- Function: joins a robot's upper arm to the shoulder housing, so that the arm can be taken off without disturbing the housing's own screws.
- Datum: the housing's inner shoulder, z = 0, on the arm's axis.
- Housing lip: 138.04 mm bore, 10 mm long, with 24 radial holes for countersunk M4 × 10 at z = 4.3 (7.5°, then every 15°). A 4 mm clocking slot lies at 15°; its pin sits at z = 6.
- Each M4 reaches 5.8 mm inside the bore.
- Arm foot: 108 mm pilot, 3 mm long; its face must clear the lip's end by 0.5 mm. Twelve M5 screws on a 126 mm circle, from 0° every 30°, reach 9 mm below that face.
- Wires pass through the middle.
- Load: 545 N m of bending.
- 3,000 a year.

This ring is a round spigot with threads from two directions. It is turned from 6061-T6 tube, so little metal is cut away, then drilled in a jig.

It is 138 mm outside and 10.5 mm long. The extra 0.5 mm makes the arm's foot bear on the ring and not on the thin lip. The 108.04 mm bore centres the foot's pilot, and the wall is 15 mm.

Under 545 N m the worst M5 carries 2 × 545 / (12 × 0.063) = 1.4 kN. Its 9 mm of thread is 1.8 diameters. These holes are tapped through.

The radial M4 holes lie 7.5° to either side of each M5, which leaves about 3.7 mm of metal between them. A reamed 4 mm hole at 15° takes the clocking pin. Both end faces have 0.5 mm chamfers to ease the ring into the lip.

The model, in FreeCAD:

```python
"""Shoulder ring."""

import FreeCAD as App
import Part
from FreeCAD import Vector

RUN_GAP = 0.5
FIT = 0.02
LIP_EDGE = 1.5
SUNK = 0.2
REBATE = 1.6
R = 75
LIP = 10
SPIGOT = 69
LINK_SCREW = (4, 10)
LINK_SCREWS = 24
LINK_PIN = (4, 10)
START = LIP + RUN_GAP
LAND_R = R - REBATE
FOOT_BORE = 50
FOOT_SCREW = 5
FOOT_SCREWS = 12
FOOT_SCREW_AT = 63
PITCH = 0.7
EDGE = 0.5
X, Y, Z = Vector(1, 0, 0), Vector(0, 1, 0), Vector(0, 0, 1)


def evenly(count, half_step=False):
    return [(k + half_step / 2) * 360 / count for k in range(count)]


def on_rim(radius, z, angle):
    return App.Placement(Vector(), App.Rotation(Z, angle)) * App.Placement(Vector(radius, 0, z), App.Rotation(Y, 90))


def bore_shape(d, depth, thread=0, thread_depth=0):
    """A blind bore down from z = 0, with a drill point."""
    point = Part.makeCone(d / 2, 0, 0.3 * d, Vector(0, 0, -depth), -Z)
    if not thread:
        return Part.makeCylinder(d / 2, depth + 0.5, Vector(0, 0, -depth)).fuse(point)
    core = Part.makeCylinder(d / 2, depth, Vector(0, 0, -depth))
    mouth = Part.makeCylinder(thread / 2, thread_depth + 0.5, Vector(0, 0, -thread_depth))
    return mouth.multiFuse([core, point]).removeSplitter()


def spigot_bores():
    (thread, length), (d, pin), lip = LINK_SCREW, LINK_PIN, LAND_R - SUNK - SPIGOT
    grip = length - lip + 1.5 * PITCH + 0.1
    screw_bore = bore_shape(thread - PITCH, grip + 2 * PITCH, thread, grip)
    screw_z = LIP - LIP_EDGE - thread - SUNK
    bores = [screw_bore.transformed(on_rim(SPIGOT, screw_z, a).toMatrix()) for a in evenly(LINK_SCREWS, True)]
    pin_place = on_rim(SPIGOT, LIP - d, 360 / LINK_SCREWS)
    bores.append(bore_shape(d, pin - lip + 1).transformed(pin_place.toMatrix()))
    return bores


def foot_screw_bores():
    bore = Part.makeCylinder(FOOT_SCREW / 2, START + 2, Vector(FOOT_SCREW_AT, 0, -1))
    return [bore.rotated(Vector(), Z, a) for a in evenly(FOOT_SCREWS)]


shape = Part.makeCylinder(SPIGOT, START).cut(Part.makeCylinder(FOOT_BORE + 4 + FIT, START + 2, Vector(0, 0, -1)))
shape = shape.makeChamfer(EDGE, [e for e in shape.Edges if isinstance(e.Curve, Part.Circle)])

result = shape.cut(foot_screw_bores() + spigot_bores())
Part.show(result)
```
